Two deep groove ball bearings, 6906-2RS with normal clearance, share one shaft in a slow, precise outdoor drive. A sleeve between their inner rings sets their distance and passes on the clamping force of a lock nut. Measured from the shaft's shoulder:

- Front inner ring from 0 to 9 mm, rear inner ring from 35 to 44 mm.
- Shaft journal 30.01 mm in diameter.
- The rings' faces are 34.5 mm across at the shoulder; beyond that the stationary parts begin.
- A second sleeve, bored 42.5 mm, stands round this one between the outer rings and has the same nominal length.
- The sleeve turns with the shaft, inside the sealed housing.
- The drive must have no play to speak of.
- 400 a year are needed.

Only length really matters here. The gap between the inner rings is nominally 26 mm, and the outer sleeve has that length. The difference between the two sets the play or the load on the balls, so both ends are faced square to a matched length. Equal lengths would miss the need for no play: they leave the bearings' own clearance, about 0.05 to 0.1 mm along the shaft. So this sleeve is shorter than the outer one by that end play, and by 0.005 mm more for a light preload; the nut then draws the inner rings together and takes up the play.

The model shows the middle of the range: 26 - 0.075 - 0.005 = 25.92 mm. That one length doesn't suit every pair of bearings: with 0.1 mm of end play 0.02 mm would be left, and with 0.05 mm the balls would be squeezed by 0.03 mm. Each sleeve is therefore first faced to the outer one's length, and the end play is measured with both sleeves clamped between their rings. Then the rear bearing comes off again, and this sleeve is ground down by the measured play and 0.005 mm.

C45 steel is stiff under the nut's clamping force and expands like the bearings' rings. The sleeve is turned from tube, and blackening is enough inside a sealed housing.

The bore is 30.1 mm, so it slides over the journal without being pressed and doesn't steer the rings. The outside is 34 mm. That bears on most of the ring's face and stays 0.25 mm a side inside its shoulder, clear of everything that stands still. All four edges have a 0.3 mm chamfer, so no burr gets between the faces.

The model, in CadQuery:

```python
"""Inner spacer. z = 0 is its rear end, 34.92 mm from the shaft's shoulder; z points toward the shoulder."""

import cadquery as cq

LOOSE = 0.1
BEARING_BORE = 30
SPACER_L = 26  # the outer sleeve's length
END_PLAY, PRELOAD = 0.075, 0.005  # middle of 0.05 to 0.1; each sleeve is ground to the end play measured in its own drive
COLLAR_SHAFT_D = 34


def sleeve(bore, d, length, edge=0.3):
    return (
        cq.Workplane("XY")
        .circle(d / 2)
        .circle(bore / 2)
        .extrude(length)
        .edges("%CIRCLE")
        .chamfer(edge)
    )


result = sleeve(BEARING_BORE + LOOSE, COLLAR_SHAFT_D, SPACER_L - END_PLAY - PRELOAD)
```
